Please design the tray that holds the control board of a small tracked robot used by school clubs. It insulates the underside of the board and guards its edges from fingers and tools.

The board is 150 x 48 x 1.6 mm. Its eight M3 holes are at x = ±24 and ±70, y = ±19.5 from its centre. Solder joints stand up to 2 mm below it. The tray stands on a flat plastic floor with clearance holes at the same eight places, and screws pass from the board right through that floor.

The space is narrow. Two raised floor plates begin at y = ±30, and moving tracks at x = ±83.5. The tracks' upper run passes 16 mm above the floor that the tray stands on, and the lower run passes beneath that floor. Leads rise from the board and turn 12 mm above its top face, so they need an open top. The load is only the board and a tug on a plug. We build 50 robots a year.

An open box with a flat floor prints without supports, so the tray is PETG filament, floor on the bed.

It is 166 x 55 x 10.5 mm outside, with walls and floor of 1.6 mm. That leaves 2.5 mm to the raised plates, and ends 0.5 mm short of the tracks' inner edges. A track can wander 0.6 mm sideways in its wheels, but it can't rub on the tray, as its upper run passes 5.5 mm above the walls. Inside, the board has 1.9 mm free along its sides and 6.4 mm at its ends.

Eight bosses, 7 mm across, carry the board 4 mm above the underside. The floor takes 1.6 of that, which leaves 2.4 mm for the solder joints. Each boss has a 3.4 mm through hole, so the screw clamps board, boss and robot floor in one stack, and the plastic needs no thread.

The walls end 4.9 mm above the board's top face. They shield its edge, and the leads pass over them.

The model, in build123d:

```python
"""Board tray."""

import math
from build123d import *

CLEAR = {2: 2.4, 2.5: 2.9, 3: 3.4, 4: 4.5, 6: 6.6}  # clearance holes
TRAY_L, TRAY_W, TRAY_H, TRAY_WALL = 166, 55, 10.5, 1.6
BOARD_LIFT = 4
BOARD_HOLES = [(x, y) for x in (-70, -24, 24, 70) for y in (-19.5, 19.5)]
UP = (Align.CENTER, Align.CENTER, Align.MIN)
CUT = Mode.SUBTRACT


def along(axis, spots, span):
    """Places at the start of span, pointing to its end. Spots are (y, z) for "x", (x, z) for "y" and (x, y) for "z"."""
    start, way = span[0], math.copysign(1, span[1] - span[0])
    point = {"x": lambda u, v, w: (w, u, v), "y": lambda u, v, w: (u, w, v), "z": lambda u, v, w: (u, v, w)}[axis]
    return [Location(Plane(point(u, v, start), x_dir=point(1, 0, 0), z_dir=point(0, 0, way))) for u, v in spots]


def boss(axis, spots, d, span, mode=Mode.ADD):
    with Locations(*along(axis, spots, span)):
        Cylinder(d / 2, abs(span[1] - span[0]), align=UP, mode=mode)


def hole(axis, spots, d, span, lead=0):
    """A hole from its mouth to its floor, with a lead-in chamfer at the mouth."""
    boss(axis, spots, d, span, CUT)
    if lead:
        with Locations(*along(axis, spots, span)):
            Cone(d / 2 + lead, d / 2, lead, align=UP, mode=CUT)


with BuildPart() as tray:
    with BuildSketch():
        RectangleRounded(TRAY_L, TRAY_W, 3)
    extrude(amount=TRAY_H)
    offset(amount=-TRAY_WALL, openings=tray.faces().sort_by(Axis.Z)[-1])
    boss("z", BOARD_HOLES, 7, (0, BOARD_LIFT))
    hole("z", BOARD_HOLES, CLEAR[3], (BOARD_LIFT, 0))

result = tray.part
```
